The plinth under the tub of a hand-cranked table-top washer; 50,000 a year. Sizes in mm from the middle of the tub floor's underside, X toward the drain.

- Tub floor: twelve-sided, corners at radius 144, one of them on +X; sides bowed outward, their middles at radius 141.
- Under the floor hang a central pivot boss, 13 across and 24 long; four blind screw bosses, 9.6 across and 12 long, at radius 60 on both axes, for 4.8 × 13 screws from below; and a sump, 26 wide and 24 deep, from x = 83 to 109.
- A spigot runs on to x = 131, 14 below the floor. Its hose, 21.4 across, is pushed on from outside along X, then clamped.
- The worktop is 28 below the floor.
- Bought rubber feet: stem 10 × 8, flange 18 × 3.
- Carries 111 N, the full machine, in water and detergent.

The base must carry 111 N to four feet while leaving room for everything that hangs from the tub. I mould it in PP, which stands detergent.

A 2.5 mm deck takes the floor, and a 2 mm lip runs round it. Four ribs, 2 mm thick and 21.5 mm deep, run from a central hub to legs at radius 128. They lie at 45 degrees, between the screws and clear of the sump. The hub's bore leaves the pivot boss 0.15 mm all round, so it steadies the boss sideways.

The screw bosses stand in cups with 2.5 mm floors, so a 13 mm screw bites 10.5 mm. The legs' bores are 9.9 mm for the feet's 10 mm stems.

A window in the deck lets the sump through, and the open underside gives access to the clamp. The 24 mm port for the hose is the only feature across the mould's pull, and takes one slide. The skirt ends 1 mm above the worktop.

The model, in FreeCAD:

```python
"""Base. z = 0 is the skirt's lower edge; the tub floor's underside, the brief's datum, is at z = 27."""

import FreeCAD as App
import Part
from FreeCAD import Vector
from math import cos, radians, sin, tan

WALL, THIN, RIB = 2.5, 2, 1.5
DRAFT = 0.6  # degrees on ribs, bosses and bores
PLAY = 0.3
TIGHT = 0.1
CLEAR_D = 5.3
FOOT_H = 3
STEM_D = 10
FACETS = 12
BASE_Z, BASE_H, BASE_R, BASE_TOP_R, BASE_FLAT = 1, 29, 145, 146.5, 3
PORT_D, PORT_Z = 24, 14
FEET, FOOT_R, HUB_D = 4, 128, 18
SCREWS, SCREW_R, CUP_D, CUP_Z = 4, 60, 15, 15
TUB_Z = 28
SUMP_X = 96
SUMP_W = 26
SEAT_D = 13
DECK_Z = TUB_Z - BASE_Z
SPIGOT_X = SUMP_X + SUMP_W / 2


def lean(height):
    return abs(height) * tan(radians(DRAFT))


def polar(r, angle):
    return r * cos(radians(angle)), r * sin(radians(angle))


def cone(d, z0, z1):
    """A boss or a bore, d across at z0, which narrows by its draft toward z1."""
    return Part.makeCone(
        d / 2, d / 2 - lean(z1 - z0), abs(z1 - z0), Vector(0, 0, z0), Vector(0, 0, z1 - z0)
    )


def pad(x0, x1, width, z0, z1):
    """A rib or a pocket along X, which narrows by its draft from z0 toward z1."""
    height, inset, half = abs(z1 - z0), lean(z1 - z0), width / 2
    wedge = Part.makeWedge(
        x0, 0, -half, -half + inset, x0 + inset,
        x1, height, half, half - inset, x1 - inset,
    )
    # The wedge narrows along its own Y, which is turned up or down
    turn = App.Rotation(Vector(1, 0, 0), 90 if z1 > z0 else -90)
    wedge.Placement = App.Placement(Vector(0, 0, z0), turn)
    return wedge


def facets(z, r, flat):
    """The section of tub and base: bowed sides, whose middles lie inside the corners' circle."""
    step = 360 / FACETS
    sides = []
    for k in range(FACETS):
        start = Vector(*polar(r, k * step), z)
        middle = Vector(*polar(r - flat, (k + 0.5) * step), z)
        end = Vector(*polar(r, (k + 1) * step), z)
        sides.append(Part.Arc(start, middle, end).toShape())
    return Part.Wire(sides)


def loft(*sections):
    return Part.makeLoft(list(sections), True)


def around(tool, r, count, start=0):
    """Copies of a tool, turned about Z."""
    moved = tool.translated(Vector(r, 0, 0))
    return [
        moved.rotated(Vector(0, 0, 0), Vector(0, 0, 1), start + k * 360 / count)
        for k in range(count)
    ]


def base_port():
    length = BASE_TOP_R - (BASE_R - 3 * WALL)
    return Part.makeCone(
        PORT_D / 2, PORT_D / 2 - lean(length), length, Vector(BASE_TOP_R, 0, PORT_Z), Vector(-1, 0, 0)
    )


def base_window():
    """The sump hangs through the deck"""
    return pad(SPIGOT_X - SUMP_W - 1, BASE_R - 3 * THIN, SUMP_W + 2, DECK_Z, DECK_Z - WALL)


under = DECK_Z - WALL
base = (
    loft(facets(0, BASE_R, BASE_FLAT), facets(BASE_H, BASE_TOP_R, BASE_FLAT))
    .cut(loft(facets(0, BASE_R - THIN, BASE_FLAT), facets(under, BASE_R - THIN - lean(under), BASE_FLAT)))
    .cut(loft(facets(DECK_Z, BASE_TOP_R - THIN, BASE_FLAT), facets(BASE_H, BASE_TOP_R - RIB, BASE_FLAT)))
)

# Ribs under the deck carry the tub's floor from a hub to the legs
base = (
    base.fuse(around(pad(HUB_D / 2 - 1, FOOT_R, THIN, under, FOOT_H), 0, FEET, 180 / FEET))
    .fuse(cone(HUB_D, under, 0))
    .cut(cone(SEAT_D + PLAY, DECK_Z, 0))
    .fuse(around(cone(STEM_D + 2 * WALL, under, FOOT_H - BASE_Z), FOOT_R, FEET, 180 / FEET))
    .cut(around(cone(STEM_D - TIGHT, 0, under), FOOT_R, FEET, 180 / FEET))
)

# Cups for the tub's screw bosses
screw_hole = Part.makeCylinder(CLEAR_D / 2, CUP_Z)
base = (
    base.fuse(around(cone(CUP_D, under, CUP_Z - WALL), SCREW_R, SCREWS))
    .cut(around(cone(CUP_D - 2 * THIN, DECK_Z, CUP_Z), SCREW_R, SCREWS))
    .cut(around(screw_hole, SCREW_R, SCREWS))
)

base = base.cut(base_port()).cut(base_window())

result = base
Part.show(result)
```
